Inside a robot's pedestal, this upright carries the arm and guides its harness. From its axis and lower end: it stands on a foot plate, and a head plate lies on it at 877.4 mm. The arm loads its top with a steady 0.94 kN m, where 0.1 mrad of tilt costs 0.2 mm at the tool, and in a crash with 3.5 kN m and 1.8 kN sideways, or 4.5 kN m of twist. A clamp for thirteen leads, 80 deep, is centred on the axis at 420, on two M6 posts 50 long and 74 apart that stand on the far wall. The leads leave toward the cabinet at 280 up and 45 to the near side, through a connector that needs a 35 x 112 opening and four M4 on 32 x 130. A battery holder sits on the front at 480, with two M4 60 apart and a 12 mm cable bush. Fitters work on the clamp from the near side. 150 a year.

Leads inside and stiffness outside call for a box tube. The clamp and its posts put the far wall's inner face at 40 + 50 = 90 mm from the axis, which a 200 x 200 x 10 tube gives. It is sawn from S235, which welds to both plates.

Its second moment is 4,340 cm⁴, so the steady load tilts the top by 0.94 kN m x 877 mm / EI = 0.09 mrad, or about 0.2 mm at the tool.

The near wall has a hand hole, 110 x 140 with 30 mm corners, centred 20 mm below the clamp. This is the weakest section, with about 270 cm³ left: (3.5 + 1.8 x 0.55) kN m / 270 cm³ = 17 MPa. Twist bends the 45 mm strips beside it by at most 4.5 kN m / (4 x 190 mm) x 70 mm / 3,375 mm³ = 123 MPa, about half the yield.

Left as cut, the hand hole's edges would be sharp, and would cut the fitters who reach through it. They are broken by 0.5 mm, inside and outside, before the column is painted.

The 10 mm wall also takes the M4 and M6 threads directly, so no nuts are needed inside.

The part in CadQuery (millimetres):

```python
"""Column."""

import cadquery as cq

TOP = 1040  # top of the pedestal; this height and those of harness, clamp and battery are above the ground, and the column's lower end is at 140
BASE_LOW = 2
TUBE_H, DECK_T = 100, 5
DECK = TUBE_H + DECK_T
PAD_T = 15
FOOT_T = 20
COLUMN_W = 200
COLUMN_WALL = 10
HEAD_T = 24.6
HARNESS_AT = (-45, 420)
PLUG_SCREWS = (16, 65)
PLUG_WINDOW = (35, 112)
HARNESS_CLAMP_Z = 560
CLAMP_PITCH = 74
HAND_HOLE = (110, 140)  # in the near side, before clamp and connector
HAND_HOLE_BREAK = 0.5  # chamfer on its edges, inside and outside, dressed before painting
BATTERY_Z = 620
BUSH_D = 12


def corners(a, b, about=(0, 0)):
    return [(about[0] + i * a, about[1] + j * b) for i in (-1, 1) for j in (-1, 1)]


def box_section(wide, high, wall, length):
    outside = cq.Workplane("XY").box(wide, high, length, centered=(True, True, False)).edges("|Z").fillet(2 * wall)
    inside = (
        cq.Workplane("XY")
        .box(wide - 2 * wall, high - 2 * wall, length, centered=(True, True, False))
        .edges("|Z")
        .fillet(wall)
    )
    return outside.cut(inside)


COLUMN_LOW, COLUMN_HIGH = DECK + PAD_T + FOOT_T, TOP + BASE_LOW - HEAD_T
PLUG_SPOT, BATTERY_SPOT = (HARNESS_AT[0], HARNESS_AT[1] - COLUMN_LOW), (0, BATTERY_Z - COLUMN_LOW)
CLAMP_POINTS = [(side * CLAMP_PITCH / 2, HARNESS_CLAMP_Z - COLUMN_LOW) for side in (-1, 1)]
HAND_HOLE_Z = HARNESS_CLAMP_Z - COLUMN_LOW - 20
WALL_MIDDLE = (COLUMN_W - COLUMN_WALL) / 2

far_side = cq.Workplane("XZ", origin=(0, COLUMN_W / 2, 0))
right_side = cq.Workplane("YZ", origin=(COLUMN_W / 2, 0, 0))
left_side = cq.Workplane("YZ", origin=(-COLUMN_W / 2, 0, 0))

hand_hole = (
    cq.Workplane("XY")
    .box(HAND_HOLE[0], 3 * COLUMN_WALL, HAND_HOLE[1])
    .edges("|Y")
    .fillet(30)
    .translate((0, -WALL_MIDDLE, HAND_HOLE_Z))
)
clamp_posts = far_side.pushPoints(CLAMP_POINTS).circle(6 / 2).extrude(COLUMN_WALL)
plug_window = (
    cq.Workplane("XY")
    .box(3 * COLUMN_WALL, *PLUG_WINDOW)
    .edges("|X")
    .fillet(5)
    .translate((WALL_MIDDLE, *PLUG_SPOT))
)
plug_screws = right_side.pushPoints(corners(*PLUG_SCREWS, PLUG_SPOT)).circle(4 / 2).extrude(-COLUMN_WALL)
battery_lead = left_side.pushPoints([BATTERY_SPOT]).circle(BUSH_D / 2).extrude(COLUMN_WALL)
battery_screws = left_side.pushPoints([(y, BATTERY_SPOT[1]) for y in (-30, 30)]).circle(4 / 2).extrude(COLUMN_WALL)

column = (
    box_section(COLUMN_W, COLUMN_W, COLUMN_WALL, COLUMN_HIGH - COLUMN_LOW)
    .cut(hand_hole)
    .cut(clamp_posts)
    .cut(plug_window)
    .cut(plug_screws)
    .cut(battery_lead)
    .cut(battery_screws)
)

# the hand hole's rims in the outer and inner face of the near wall
near_wall = cq.selectors.BoxSelector(
    (-HAND_HOLE[0] / 2 - 1, -COLUMN_W / 2 - 1, HAND_HOLE_Z - HAND_HOLE[1] / 2 - 1),
    (HAND_HOLE[0] / 2 + 1, -COLUMN_W / 2 + COLUMN_WALL + 1, HAND_HOLE_Z + HAND_HOLE[1] / 2 + 1),
)
column = column.edges("not |Y").edges(near_wall).chamfer(HAND_HOLE_BREAK)

result = column
```
